- Side member of a small tracked robot. It joins two cross trays and carries one track's drive motor and idler.
- Positions along the rail, from its middle, toward the motor positive, all on one line:
  - motor shaft at +72: 4 mm, turning, up to 0.35 mm off centre, must not touch
  - two M4 screws of the motor's plate at +56 and +88
  - idler axle at -72: 4 mm, clamped between M4 nuts
  - M4 screws into the trays at +24, +8, -24, -40 on the left side, and at +40, +24, -8, -24 on the right
- M4 heads bear on a ring of 5.7 mm diameter, nuts on 5.9.
- Load: up to 8 N upward at a wheel.
- Pupils build with it on an 8 mm grid and take it apart often.
- 4,000 a year.

Every position is a multiple of 8 mm, so the rail is a row of 23 holes at that pitch, 186 mm long with round ends. One piece then serves both sides.

Two holes differ. The motor's shaft may stand 0.35 mm off, so its hole is 4.8 mm, which leaves 0.4 all round. The same hole at the same place from the other end lets the rail fit either way round. The idler's axle sits in that one, and its nuts still bear on the rim. The other holes are 4.1 mm for M4, with a 0.3 mm chamfer.

The section is 10 × 4 mm. The worst bending is 8 N × 48 mm = 0.38 N m at the nearest tray screw. On 62 mm³ that is 6 MPa, so screw seats set the size and strength doesn't.

It is cut from 6063-T6 flat bar, drilled, rounded at the ends and anodised against handling.

The part in CadQuery (millimetres):

```python
"""Rail. x starts at the end hole on the idler's side and runs toward the motor; the rail's middle is at x = 88."""

import cadquery as cq

PITCH = 8
HOLE = 4.1
LEAD_IN = 0.3
BEAM_W, BEAM_T, BEAM_EDGE = 10, 4, 0.5
RAIL_HOLES = 23
MOTOR_HOLE = 4.8  # a motor's shaft runs clear in it, and an M4 head or nut still seats on it (ISO 273 coarse)
WHEELBASE = 144
RAIL_MOTOR_AT = ((RAIL_HOLES - 1) * PITCH + WHEELBASE) / 2


def motor_holes(holes, motor_at):
    """Where a motor's shaft passes, and the same place from the other end, so that the beam fits either way round."""
    return [(x, 0) for x in sorted((motor_at, (holes - 1) * PITCH - motor_at))]


holes = RAIL_HOLES
motor_at = RAIL_MOTOR_AT

length = (holes - 1) * PITCH + BEAM_W
middle = ((holes - 1) * PITCH / 2, 0, 0)

ends = (
    cq.Workplane("XY", origin=middle)
    .slot2D(length + 0.02, BEAM_W + 0.02)
    .extrude(BEAM_T, both=True)
)

result = (
    cq.Workplane("XY", origin=middle)
    .box(length, BEAM_W, BEAM_T)
    .edges("|X")
    .fillet(BEAM_EDGE)
    .intersect(ends)
    .faces(">Z")
    .workplane(origin=(0, 0, 0))
    .pushPoints([(k * PITCH, 0) for k in range(holes)])
    .hole(HOLE)
    .pushPoints(motor_holes(holes, motor_at))
    .hole(MOTOR_HOLE)
    .edges("%CIRCLE")
    .filter(lambda e: abs(e.radius() - HOLE / 2) < 0.01)
    .chamfer(LEAD_IN)
)
```
